A hand-turned prosthetic wrist needs a sliding layer between its fixed web and the nut that turns with the hand.

- The aluminium web's face is the datum. It is flat from 20.5 mm diameter out to a surrounding wall of 41 mm.
- The nut's rim faces it 1.08 mm away, from 26 to 35 mm diameter. Play should stay below 0.1 mm.
- Inside that rim a wave spring, 19 to 25 mm in diameter, presses toward the web with 40 N.
- An 18.5 mm stem passes through the middle.
- Loads: 300 N of straight pull, or 310 N on one side from bending.
- Slow turning by hand, sweat, no regular greasing.
- Quantity: 2,000 a year.

Acetal slides on aluminium without grease and does not corrode in sweat. The shape is a plain ring, bored and parted from bar, so 2,000 a year need no tool.

A thickness of 1.0 mm leaves 0.08 mm of play, which the spring takes up. The drawing must limit it to 0.99 to 1.05 mm, for 0.09 to 0.03 mm of play: at a general ±0.1 mm, a thin ring would leave 0.18 mm and a thick one would bind the nut. The bore is 18.8 mm, 0.3 mm over the stem. The outside is 35 mm, so the whole rim of the nut bears on it, and it stays 3 mm clear of the wall.

Pressure is low. The straight pull gives 300 / 431 = 0.7 MPa on the rim's area, and bending on half of it gives 310 / 216 = 1.4 MPa.

The model, in FreeCAD:

```python
"""Friction washer."""

import FreeCAD as App
import Part
from FreeCAD import Vector

STEM_D = 18.5

FRICTION = (STEM_D + 0.3, 35, 1)


def make_ring(bore, outside, high):
    ring = Part.makeCylinder(outside / 2, high)
    return ring.cut(Part.makeCylinder(bore / 2, high))


result = make_ring(*FRICTION)
Part.show(result)
```
